Front half of the port drum, a hollow screw that floats and drives an amphibious pipe crawler. y runs aft along the drum's axis from the bow.

An axle flange, 44 mm across and 3 thick, seats at y 64 on four M4 on a 31 mm circle. A fixed 41 mm boss ends at y 59, its bracket at y 54. The rear half meets yours at y 296: core 140, spigot 133.7 × 12 with a keyway 6.4 wide on top, and two right-handed flights, lead 158, crest 180, 6.5 thick at the core and 3 at the crest. One flight is on top at y 187.

A fixed lug leaves a radius of 56 at y 59, 68 at y 72, 82 at y 86 and 89 at y 94; after that the hull leaves 97.

It carries 9.9 N m, 394 N of thrust and 91 N of weight in grit and sewage, and must float when holed. 50 a year.

A helical flight in one with a hollow shell would need a complex mould, which 50 a year don't justify. I print it in PA12 powder, which supports the flights and empties out of the open rear.

The shell is 3 mm thick, with a hemispherical nose cut flat at y 57. Poured closed-cell foam fills it, so a hole doesn't sink it. A 5 mm hole high on the nose vents the foam, and its spot face takes a plug.

A 50 mm boss backs the axle's seat with 12 mm of nylon, deep enough for M4 inserts. The 44.4 mm mouth clears the fixed boss by 1.7 mm all round.

The flights rise gradually, to a radius of 68 at y 86 and 75 at y 94, so they pass the lug. They reach full height at y 134.

At the joint each flight ends square at full thickness instead of in a feather edge. It overhangs the rear core by about 3 mm, with 0.15 mm under it for epoxy. A 6 mm key clocks the halves.

The part in CadQuery (millimetres):

```python
"""Port drum nose."""

import math
import cadquery as cq

SIDES = (-1, 1)  # starboard, port
CORE_R, CREST_R, DRUM_WALL, LEAD, CREST_Y = 70, 90, 3, 158, 187
NOSE_Y, NOSE_CENTRE_Y, DRUM_SPLIT_Y = 57, 120, 296  # the split suits the printer's chamber
FLIGHT_ROOT, FLIGHT_TIP = 6.5, 3
FLIGHT_BUTT, GLUE_GAP = 0.05, 0.15  # room for the epoxy: the middle of each flight's thickness stops so far short of the split in y, and its overhang clears the other half's core by so much
RUN_OUT = [(72, 52), (78, 59.5), (86, 68), (94, 75), (102, 81), (112, 86), (122, 89), (134, CREST_R)]  # y, crest radius
PLUG_ANGLE, PLUG_TURN = 38, 12  # plug of the foam's vent: from the axis, and outboard from the top
AXLE_PCD = 31
AXLE_SEAT_Y = 64


def polar(r, angle):
    return r * math.cos(math.radians(angle)), r * math.sin(math.radians(angle))


def disc(d, start, end):
    """A cylinder on the drum's axis, from y = start to end."""
    return cq.Workplane("XZ", origin=(0, start, 0)).circle(d / 2).extrude(start - end)


def core_radius(y):
    return math.sqrt(CORE_R ** 2 - max(NOSE_CENTRE_Y - y, 0) ** 2)


def crest_radius(y):
    return next((ra + (rb - ra) * (y - a) / (b - a) for (a, ra), (b, rb) in zip(RUN_OUT, RUN_OUT[1:]) if y <= b), CREST_R)


def capsule(radius, start, end):
    """The core, or the room in it, from y = start to end."""
    angle = math.degrees(math.asin((start - NOSE_CENTRE_Y) / radius))
    u, v = polar(radius, angle / 2)
    return (
        cq.Workplane("XY")
        .moveTo(0, start)
        .lineTo(polar(radius, angle)[0], start)
        .threePointArc((u, NOSE_CENTRE_Y + v), (radius, NOSE_CENTRE_Y))
        .lineTo(radius, end)
        .lineTo(0, end)
        .close()
        .revolve(360, (0, 0, 0), (0, 1, 0))
    )


def flight_sections(hand, start, first, last):
    """Sections through one flight, from y = first to last; hand 1 is right-handed."""
    count, sections = 8 * round((last - first) / 55), []
    for y in (first + (last - first) * k / count for k in range(count + 1)):
        root, crest = core_radius(y) - 6, crest_radius(y)
        root_width, crest_width = (
            FLIGHT_ROOT - (FLIGHT_ROOT - FLIGHT_TIP) * (r - core_radius(y)) / (CREST_R - CORE_R) for r in (root, crest)
        )
        section = cq.Wire.makePolygon(
            [
                cq.Vector(root, y - root_width / 2, 0),
                cq.Vector(crest, y - crest_width / 2, 0),
                cq.Vector(crest, y + crest_width / 2, 0),
                cq.Vector(root, y + root_width / 2, 0),
            ],
            close=True,
        )
        angle = start - 90 + hand * 360 * (y - CREST_Y) / LEAD
        sections.append(section.rotate(cq.Vector(0, 0, 0), cq.Vector(0, 1, 0), angle))
    return sections


def flighted_core(hand):
    """At the split the flights end square at their full thickness, and butt on those of the other half."""
    core = capsule(CORE_R, NOSE_Y, DRUM_SPLIT_Y + 10)
    stations = [RUN_OUT[0][0], RUN_OUT[-1][0], DRUM_SPLIT_Y - FLIGHT_BUTT]
    for start in (0, 180):
        for first, last in zip(stations, stations[1:]):
            sections = flight_sections(hand, start, first, last)
            for k in range(0, len(sections) - 1, 8):
                core = core.union(cq.Workplane(obj=cq.Solid.makeLoft(sections[k:k + 9])))
    return core.cut(disc(2 * (CORE_R + GLUE_GAP), DRUM_SPLIT_Y, DRUM_SPLIT_Y + 20))


def vent(hand, r, d, depth):
    """A cylinder along the vent, from r inwards."""
    across, along = math.sin(math.radians(PLUG_ANGLE)), math.cos(math.radians(PLUG_ANGLE))
    z, x = polar(across, hand * PLUG_TURN)
    way = cq.Vector(x, -along, z)
    plane = cq.Plane(origin=cq.Vector(0, NOSE_CENTRE_Y, 0) + way * r, normal=way * -1)
    return cq.Workplane(plane).circle(d / 2).extrude(depth)


def nose_room(end):
    room = capsule(CORE_R - DRUM_WALL, NOSE_Y + 4, end)
    room = room.cut(disc(50, 0, AXLE_SEAT_Y + 12))  # boss for the axle
    for hand in SIDES:
        room = room.cut(vent(hand, CORE_R, 13, 14))
    return room


hand = 1

inside = CORE_R - DRUM_WALL
nose = flighted_core(hand).cut(nose_room(DRUM_SPLIT_Y + 1))

# clocking key
key = cq.Workplane("XZ", origin=(0, DRUM_SPLIT_Y - 10, 0)).center(0, inside - 1).rect(6, 4).extrude(-10)
nose = nose.union(key)

nose = nose.cut(disc(44.4, NOSE_Y, AXLE_SEAT_Y))

# M4 inserts
inserts = (
    cq.Workplane("XZ", origin=(0, AXLE_SEAT_Y, 0))
    .polarArray(AXLE_PCD / 2, 45, 360, 4)
    .circle(5 / 2)
    .extrude(-10)
)
nose = nose.cut(inserts)

nose = nose.cut(vent(hand, CORE_R + 1, 10, 7)).cut(vent(hand, CORE_R, 5, 15))

result = nose
```
